A brick-built model hand stands on four upright axles and carries several decorative struts. Wherever an axle ends at a beam, one small piece has to join the axle to a pin that lies square to it.

Datum: the middle of the pin hole's length, on its axis.
- Pin: 4.97 mm shank in a hole of the 4.9 mm system size. Half the thickness of its collar, 5.9 x 1.6 mm, or its sprung lips, 5.5 mm across, must sink into either mouth.
- Neighbouring beams may lie at both ends of the pin hole, 4.1 mm from the datum.
- Axle: a cross 4.70 mm over arms 1.84 mm thick. Its axis passes through the datum at 90° to the pin, and it ends 4.1 mm from the datum, or 4.4 mm in a strut.
- A bush on the same axle begins 12.1 mm from the datum.
- Pull along the axle: up to 8 N when the model is about to tip. It must still go on by hand.
- Indoor use; 360,000 a year.

Two holes at right angles, one for a sprung pin and one that grips an axle, make a small T. I mould it in ABS.

The pin end is a ring 7.4 mm across and 7.8 mm long, so 0.2 mm stays free to each neighbour. Its hole is 4.9 mm, with a 6.2 mm recess at both mouths for collar or lips. Ring and hole taper from the mid-plane, where the mould parts.

The axle end is a 7.38 mm barrel that stops at 11.9 mm, just short of the bush. Its cross hole is blind: it starts 3.95 mm from the datum and leaves 1.5 mm of wall to the pin hole. One side core forms it.

The cross hole measures 4.62 mm over one pair of arms and 4.82 mm over the other. So it grips the 4.70 mm axle by 0.08 mm on one pair only, and the barrel springs oval as it is pushed on. It is straight for its whole 8 mm, so the full depth grips. Without draft the ABS clings to so deep a core, which must be polished lengthwise and drawn while the mould still holds the eye. Reckoned as a plain ring 1.33 mm thick, the mean over the two pairs, the barrel presses on each of the two arms with about 67 N; at a friction of 0.2 that holds 27 N against the pull of 8 N.

This needs brick moulds that hold 0.01 mm; from ordinary ones, which hold 0.1 mm, the eye would drop off its axle or jam on it. Even in brick moulds hole and axle scatter the grip from 0.06 to 0.10 mm, so a new eye holds about 20 to 33 N, and still goes on by hand. And strained ABS slackens: over the years about half the force goes, which leaves an old eye about 10 N at the least.

A lighter grip wouldn't bear the pull. With 4.66 mm over the gripping pair, a 7.0 mm barrel would hold 10 N when new, but only 5 N where hole and axle leave 0.02 mm of grip, 3 N too little; and with age even the 10 N would sink to 5 N. The wider barrel is a third stiffer. The other pair needs its 4.82 mm: as the barrel springs oval, that pair closes by up to 0.09 mm, and at 4.74 mm it would jam on the axle. The tightest barrel is bent to about 32 MPa; ABS yields at about 45 MPa.

CAD program (CadQuery, mm):

```python
"""Eye. A pin hole, and square to it a barrel that takes the end of an axle."""

import math
import cadquery as cq

U = 8                                       # pitch of holes and studs
PLAY = 0.1                                  # each face stands back from the grid by this
DRAFT = 0.6
LEAN = math.tan(math.radians(DRAFT))
BEAM_W = 7.4
HOLE, RECESS, RECESS_DEEP = 4.9, 6.2, 0.9   # pin hole, and the seat for a collar or lip at each mouth
CROSS, CROSS_ARM = 4.82, 1.86               # the cross hole that takes the axle; this pair closes by up to 0.09 as the other is forced open
CROSS_GRIP = 4.62                           # over one pair of its arms: the hub springs oval, and slides on by hand


def spun(profile):
    """A solid of revolution about z from (radius, z) corners."""
    return cq.Workplane("XZ").polyline(profile).close().revolve(360, (0, 0), (0, 1))


def cross():
    """A cross that measures `CROSS` along x and `CROSS_GRIP` along y."""
    return (
        cq.Sketch()
        .rect(CROSS_ARM, 2 * CROSS)
        .circle(CROSS_GRIP / 2, mode="i")
        .rect(2 * CROSS, CROSS_ARM)
        .circle(CROSS / 2, mode="i")
        .clean()
    )


def pin_hole():
    """The cutter of a pin hole through `U` of the grid, about the origin."""
    end, floor = U / 2, U / 2 - RECESS_DEEP
    mouth = lambda side: [(HOLE / 2 + floor * LEAN, side * floor), (RECESS / 2, side * floor), (RECESS / 2 + RECESS_DEEP * LEAN, side * end)]
    return spun([(0, -end), *mouth(-1)[::-1], (HOLE / 2, 0), *mouth(1), (0, end)])


def axle_hole():
    """The cutter of the cross hole along the barrel, straight for its whole length."""
    return cq.Workplane("YZ", origin=(U, 0, 0)).placeSketch(cross()).extrude((U + PLAY) / 2, both=True)


BARREL_D = 7.38     # a hair less than the ring, so that their faces cross and don't just touch

ring = spun([(0, PLAY - U / 2), (BEAM_W / 2 - 0.05, PLAY - U / 2), (BEAM_W / 2, 0), (BEAM_W / 2 - 0.05, U / 2 - PLAY), (0, U / 2 - PLAY)])
barrel = cq.Workplane("YZ").circle(BARREL_D / 2).extrude(1.5 * U - PLAY)

result = ring.union(barrel).cut(pin_hole()).cut(axle_hole())
```
